A displacer moves helium up and down in the first cylinder of a cryopump's refrigerator. The cylinder's top is at room temperature and its bottom at 65 K. Heights are from its lower end.

- Below: copper heat station, socket 79.6 mm across, from 0 to 10 mm.
- Above: 304 head flange, socket 79.6 mm across, from 139 to 157 mm. The opening over it is 76.4 mm.
- Both joints are permanent and helium-tight.
- Displacer: 75.7 mm across. Split PTFE rings, sprung outward, seal on a 76 mm bore between 119 and 150 mm, 72 strokes a minute. They go in from above.
- Pressure: 24 bar gauge inside, vacuum outside, so 2.5 N/mm².
- Up to 8 kg of cold parts hang from it in any position, centred 150 mm below its lower end.
- Heat leak: 8 W at most.
- Make 400 a year.

A thick wall would hold the helium easily but carry heat to the cold end. The wall is 1.2 mm between the joints. Hoop stress is 2.5 × 38 / 1.2 = 79 N/mm², and the hanging parts add 22 N m / 5,600 mm³ = 4 N/mm². The material is 304, which yields at about 200 and conducts poorly for a metal.

Over the 123 mm thin length the leak is 12 W/m K × 235 K × 291 mm² / 123 mm = 7 W. At the 1.75 mm of the end collars it would be about 10 W, over the limit.

The collars are 79.5 mm across, which leaves a 0.05 mm gap for braze in each socket. Slopes 3 mm long lead down to the thin wall.

The part is turned from tube, bored and thinned from both ends. The bore is honed after brazing, as the furnace may distort it. Its mouth flares to 76.9 mm, wider than the opening above, so the seal rings meet no edge on their way in.

The part in CadQuery (millimetres):

```python
"""First cylinder."""

import cadquery as cq

BASE_Z = 420
BASE_T = 12
BORE_1 = 76
WALL_1 = 1.2
COLLAR_1 = 79.5
STATION_1_Z = 217
STATION_FLOOR = 12
STATION_SOCKET = 10
SWEEP = 40
MOUTH_FLARE = 0.45
MOUTH_L = 1.5
FLOOR_1 = STATION_1_Z + STATION_FLOOR
TOP_1 = BASE_Z + 6
TUBE_1_L = TOP_1 - FLOOR_1 - SWEEP
bore_d = BORE_1
wall = WALL_1
collar = COLLAR_1
length = TUBE_1_L
top_collar = TOP_1 - BASE_Z + BASE_T

low, high, ramp = STATION_SOCKET, length - top_collar, 3
r, thin, thick = bore_d / 2, bore_d / 2 + wall, collar / 2

result = (
    cq.Workplane("XZ")
    .polyline([(r, 0), (thick, 0), (thick, low), (thin, low + ramp), (thin, high - ramp), (thick, high), (thick, length),
               (r + MOUTH_FLARE, length), (r, length - MOUTH_L)])  # the flared mouth leads the seal rings in
    .close()
    .revolve(360, (0, 0, 0), (0, 1, 0))
)
```
